In a robotic mower this upright screw raises and lowers the cutting unit, and must hold it with the motor off. Heights count from the thrust face of its lower bush: the upper bush's thrust face is at 63 mm, both bushes are for a 6 mm shaft and reach 6 mm beyond those faces, and a steel shim of 6 x 12 x 0.5 mm lies on each. A 10 mm long M8 x 1.25 brass nut travels between 1 and 51 mm, a gear with a 6.05 mm bore and two flats 4.7 mm apart sits at 69.5 to 76.5 mm, and the load is 150 N, or 300 N at peak, with 0.33 N m from the gear.

The screw must turn freely between two fixed thrust faces, so both journals and the thread are cut in one chucking, on a centre. Stainless 303 suits that work and won't rust in a damp chassis.

The M8 part runs from 0.5 to 62.1 mm. That covers the nut's whole travel and leaves 0.4 mm of end play between the shims. Its shoulders have 0.4 mm chamfers. A pitch of 1.25 mm on a 7.2 mm mean diameter gives a lead angle of 3.2°, too shallow for the load to drive the screw back.

The journals are 5.96 mm across. Above 69.5 mm two milled flats, 4.6 mm apart, drive the gear. A 4 mm groove at 76.7 mm takes a clip that only keeps the gear on, as the lifting load passes through the shoulders. At 300 N the thread's 33 mm² core sees about 9 MPa.

CAD program (FreeCAD, mm):

```python
"""Lead screw. Here z counts from the ground under the mower: the thrust face of the lower bush is at z = 112."""

import FreeCAD as App
import Part
from FreeCAD import Vector

CUT_HEIGHTS = (20, 60)
LIFT = CUT_HEIGHTS[1] - CUT_HEIGHTS[0]
SLEEVE_Z = (153, 175)
SCREW_D = 8
JOURNAL_D = 6
SHIM = (12, 0.5)
FRAME_Z = 176
GEAR_Z = (181.5, 188.5)


def block(x0, x1, y0, y1, z0, z1):
    return Part.makeBox(x1 - x0, y1 - y0, z1 - z0, Vector(x0, y0, z0))


def turned(profile):
    """A profile given as radius, z, turned about z."""
    points = [Vector(r, 0, z) for r, z in profile]
    face = Part.Face(Part.makePolygon(points + points[:1]))
    return face.revolve(Vector(0, 0, 0), Vector(0, 0, 1), 360)


THRUST_Z = (SLEEVE_Z[0] - 1 - LIFT, FRAME_Z - 1)  # the flanges of its two bushes
THREAD_Z = (THRUST_Z[0] + SHIM[1], THRUST_Z[1] - SHIM[1] - 0.4)  # with 0.4 of end play
SCREW_FLAT, SCREW_EDGE, SCREW_CLIP_Z = 2.3, 0.4, GEAR_Z[1] + 0.2  # the gear's two flats, from the axis; the chamfer of each shoulder
SCREW_ENDS = (THRUST_Z[0] - 5.5, SCREW_CLIP_Z + 2.3)

r, journal, (foot, head), (low, high) = SCREW_D / 2, JOURNAL_D / 2 - 0.02, SCREW_ENDS, THREAD_Z
screw = turned([(0, foot), (journal - 0.5, foot), (journal, foot + 0.5), (journal, low), (r - SCREW_EDGE, low), (r, low + SCREW_EDGE), (r, high - SCREW_EDGE), (r - SCREW_EDGE, high), (journal, high),
                (journal, SCREW_CLIP_Z), (2, SCREW_CLIP_Z), (2, SCREW_CLIP_Z + 0.8), (journal, SCREW_CLIP_Z + 0.8), (journal, head - 0.5), (journal - 0.5, head), (0, head)])
for turn in (0, 180):
    flat = block(SCREW_FLAT, 6, -6, 6, GEAR_Z[0], head + 1)
    screw = screw.cut(flat.rotated(Vector(0, 0, 0), Vector(0, 0, 1), turn))

result = screw.removeSplitter()
Part.show(result)
```
